A robot's linkage turns on 15 mm pins in sealed ball bearings. At twelve places a spacer is needed between a bearing and the link or second bearing beside it, which makes 480 a year.

- Pin: 15 mm; the spacer slides on by hand.
- Distance from the bearing's face to its neighbour: 3.5 mm.
- Bearing: 15 x 28 mm. Its inner ring ends at 19.2 mm diameter, and only that ring may be touched.
- In some places the bearing's own plate has a lip round the spacer, with a 24 mm bore, reaching 1.5 mm out from the bearing's face, or 2 mm at one of them.
- An M8 screw clamps pin, inner ring, spacer and link together, with up to 20 kN.
- The links are of 6061-T6. At six places the link's 15 mm eye is chamfered to 16 mm where the spacer bears on it.
- Chips and coolant should be kept off the bearing's seal.
- Fitters should not have to look which way round it goes.

The clamping force goes through a narrow ring. Its end faces may be 19 mm across at most, to stay on the inner ring, and the bore is 15.1 mm for an easy slide. That leaves 104 mm², so 20 kN presses with about 190 MPa. 6061 yields at some 240 MPa, which is too close, so I turn the spacer from C45 bar and blacken it.

The links stay 6061, and where the eye's mouth is 16 mm wide only 82 mm² of link lies under the spacer. There 20 kN presses with about 240 MPa, right at yield, so the link can settle and the screw lose tension. So I ask the links' designer to chamfer those six eyes by 0.1 mm instead of 0.5, which leaves 102 mm² and brings the pressure down to about 195 MPa. A solid link bears that better than a free ring would, as the metal round the face holds it in. The pin still finds its way in, as its own end is chamfered by 0.5 mm.

Between the end faces the ring widens to a rim of 23 mm. It starts 0.4 mm from each end, so it covers the seal's inner edge without touching it. Where the plate has a lip, the rim turns in its 24 mm bore with 0.5 mm all round, and chips have only that narrow gap to get through.

Both ends are alike, so it fits either way round. The length of 3.5 mm is faced and parted from the same bar.

The model, in build123d:

```python
"""Pin spacer. Its rim shields the bearing beside it."""

from build123d import *

PIN_D = 15
PIN_HEAD_D = 19
PIN_SPACER = 3.5
PIN_RIM_D = 26


def half_section(*corners):
    """Half the section of a round piece about z, through corners (diameter, z), or (diameter, z, chamfer)."""
    points, out = [Vector(c[0] / 2, 0, c[1]) for c in corners], []
    for k, (p, corner) in enumerate(zip(points, corners)):
        neighbours = (points[k - 1], points[(k + 1) % len(points)])
        out += [p + (q - p).normalized() * corner[2] for q in neighbours] if len(corner) > 2 else [p]
    return Face(Wire.make_polygon(out))


bore, rim = PIN_D + 0.1, PIN_RIM_D - 3
with BuildPart() as spacer:
    revolve(half_section((bore, 0), (PIN_HEAD_D, 0), (PIN_HEAD_D, 0.4), (rim, 0.4), (rim, PIN_SPACER - 0.4), (PIN_HEAD_D, PIN_SPACER - 0.4),
                         (PIN_HEAD_D, PIN_SPACER), (bore, PIN_SPACER)), Axis.Z)

result = spacer.part
```
